We need 60 upper decks a year for a six-rotor drone's hub, 100 mm above a similar lower deck.

From the hub centre, x along one arm, arms every 60°:

- Arm brackets, M3: radii 253 and 348, 24 mm either side of each arm.
- Posts, M3: radius 346 midway between arms, and (±77, ±120).
- Two battery cases, 146 in x by 186 in y, centred at (±163, 0). They drop in from above onto floors 45 mm below, and this deck must stop them sliding.
- Floor and cord fixings, M3: x ±82 and ±244, y ±36. Each bay carries 290 N.
- Tray dampers, M4: (±73, ±148). The tray's plugs, except the coaxial ones, are reached from above within x ±55, y ±160.
- Antenna sockets, 6.35 thread: (±26, -345).
- Cable ties: (±76, 231), and (2, 190) with (10, 190).

Landing loads an outer bracket with 1.85 kN, shared by both decks. The transport case is 800 mm wide. Keep it light.

The battery cases set the openings. Each window is 150 x 190 mm, which leaves 2 mm on every side: loose enough to drop a case in by hand, close enough for the edges to act as stops. The middle opening is 124 x 334 mm, so a hand reaches those plugs. Between it and each battery window a strip 26 mm wide remains, and the inner floor fixings sit in it.

I rout the plate from 2 mm 7075-T6. A disc of 711 mm reaches past the outermost fixings and fits the case, but it weighs 1.1 kg for each millimetre of thickness. The strong alloy lets me keep it thin where the brackets pull on M3 screws.

Toward each arm I leave a spoke 114 mm wide, wider than the 48 mm between the bracket screws, with a slot of 72 x 30 mm along its middle. Outside the outermost windows a rim of 19.5 mm closes the ring. Window corners have 6 mm radii; those of the slots and battery windows have 3 mm.

The part in build123d (millimetres):

```python
"""Top plate."""

import math
from build123d import *

UP = (Align.CENTER, Align.CENTER, Align.MIN)
SIDES = (-1, 1)
CLEAR = {3: 3.4, 4: 4.5, 5: 5.5, 6: 6.6}
ARM_ANGLES = (0, 60, 120, 180, 240, 300)
HUB_R = 355.5
PLATE_T = 2
RIM_R, WINDOW_CORNER = 336, 6
SPOKE_W = 114
ARM_SLOT_R, ARM_SLOT_L, ARM_SLOT_W = 304, 72, 30
RING_OUTER_R, RING_INNER_R = 277, 255
END_WINDOW_Y = 214
GUSSET_Y, GUSSET_SPOKE_W = 126, 72
BAY_X, BAY_W, BAY_L = 163, 150, 190
WELL_W, WELL_L = 124, 334
TIE_AT = (76, 231)  # for the ties of the battery leads
RIM_POST_R = 346
INNER_POST_AT = (77, 120)
SMA_X, SMA_Y, SMA_HOLE = 26, -345, 6.5  # SMA bulkhead, 1/4-36
BUTTON_TIE_AT, BUTTON_TIE_W = (6, 190), 8  # for the tie of the button's leads
BRACKET_SCREW_Y = 24
OUTER_BRACKET_R, INNER_BRACKET_R = 348, 253
ANCHOR_X = (82, 244)
ANCHOR_SCREW_Y = 36
DAMPER_AT = (73, 148)


def corners(x, y):
    return [(i * x, j * y) for i in SIDES for j in SIDES]


def polar(r, angle):
    return r * math.cos(math.radians(angle)), r * math.sin(math.radians(angle))


def turned(point, angle):
    return tuple(Vector(*point).rotate(Axis.Z, angle))[:2]


BRACKET_HOLES = [turned((r, s * BRACKET_SCREW_Y), a) for a in ARM_ANGLES for r in (OUTER_BRACKET_R, INNER_BRACKET_R) for s in SIDES]
POST_HOLES = [polar(RIM_POST_R, a + 30) for a in ARM_ANGLES] + corners(*INNER_POST_AT)
ANCHORS = [s * x for s in SIDES for x in ANCHOR_X]
ANCHOR_HOLES = [(x, s * ANCHOR_SCREW_Y) for x in ANCHORS for s in SIDES]
BUTTON_TIE_HOLES = [(BUTTON_TIE_AT[0] + s * BUTTON_TIE_W / 2, BUTTON_TIE_AT[1]) for s in SIDES]


def spoke_window(inner_r, outer_r, spoke_w, spokes, corner):
    """The opening about +X between two neighbouring spokes."""
    with BuildSketch() as window:
        Polygon((0, 0), polar(2 * outer_r, -180 / spokes), polar(2 * outer_r, 180 / spokes), align=None)
        Circle(outer_r, mode=Mode.INTERSECT)
        if inner_r:
            Circle(inner_r, mode=Mode.SUBTRACT)
        for s in SIDES:
            Rectangle(4 * outer_r, spoke_w, rotation=s * 180 / spokes, mode=Mode.SUBTRACT)
        fillet(window.vertices(), corner)
    return window.sketch


def top_end_window():
    with BuildSketch() as window:
        with Locations((0, END_WINDOW_Y)):
            Rectangle(HUB_R, HUB_R, align=(Align.CENTER, Align.MIN))
        Circle(RIM_R, mode=Mode.INTERSECT)
        for s in SIDES:
            with Locations(Rot(0, 0, 90 + s * 30) * Pos(0, -s * SPOKE_W / 2)):
                Rectangle(2 * HUB_R, HUB_R, align=(Align.CENTER, Align.MIN if s > 0 else Align.MAX), mode=Mode.SUBTRACT)
        fillet(window.vertices(), WINDOW_CORNER)
    return window.sketch


def top_gusset_window():
    with BuildSketch() as window:
        with Locations((0, GUSSET_Y)):
            Rectangle(HUB_R, HUB_R, align=Align.MIN)
        Circle(RING_INNER_R, mode=Mode.INTERSECT)
        with Locations(Rot(0, 0, 60) * Pos(0, -GUSSET_SPOKE_W / 2)):
            Rectangle(2 * HUB_R, HUB_R, align=(Align.CENTER, Align.MIN), mode=Mode.SUBTRACT)
        fillet(window.vertices(), WINDOW_CORNER)
    return window.sketch


with BuildPart() as plate:
    Cylinder(HUB_R, PLATE_T, align=UP)
    with BuildSketch():
        with Locations(Rot(0, 0, 30)):
            add(spoke_window(RING_OUTER_R, RIM_R, SPOKE_W, 6, WINDOW_CORNER))
        add(top_gusset_window())
        mirror(about=Plane.YZ)
        add(top_end_window())
        mirror(about=Plane.XZ)
        with PolarLocations(ARM_SLOT_R, 6):
            RectangleRounded(ARM_SLOT_L, ARM_SLOT_W, 3)
        with GridLocations(2 * BAY_X, 0, 2, 1):
            RectangleRounded(BAY_W, BAY_L, 3)
        RectangleRounded(WELL_W, WELL_L, WINDOW_CORNER)
    extrude(amount=PLATE_T, mode=Mode.SUBTRACT)
    with Locations(*BRACKET_HOLES, *POST_HOLES, *ANCHOR_HOLES, *BUTTON_TIE_HOLES):
        Hole(CLEAR[3] / 2)
    with Locations(*corners(*DAMPER_AT), *corners(*TIE_AT)[1::2]):
        Hole(CLEAR[4] / 2)
    with Locations((-SMA_X, SMA_Y), (SMA_X, SMA_Y)):
        Hole(SMA_HOLE / 2)

result = plate.part
```
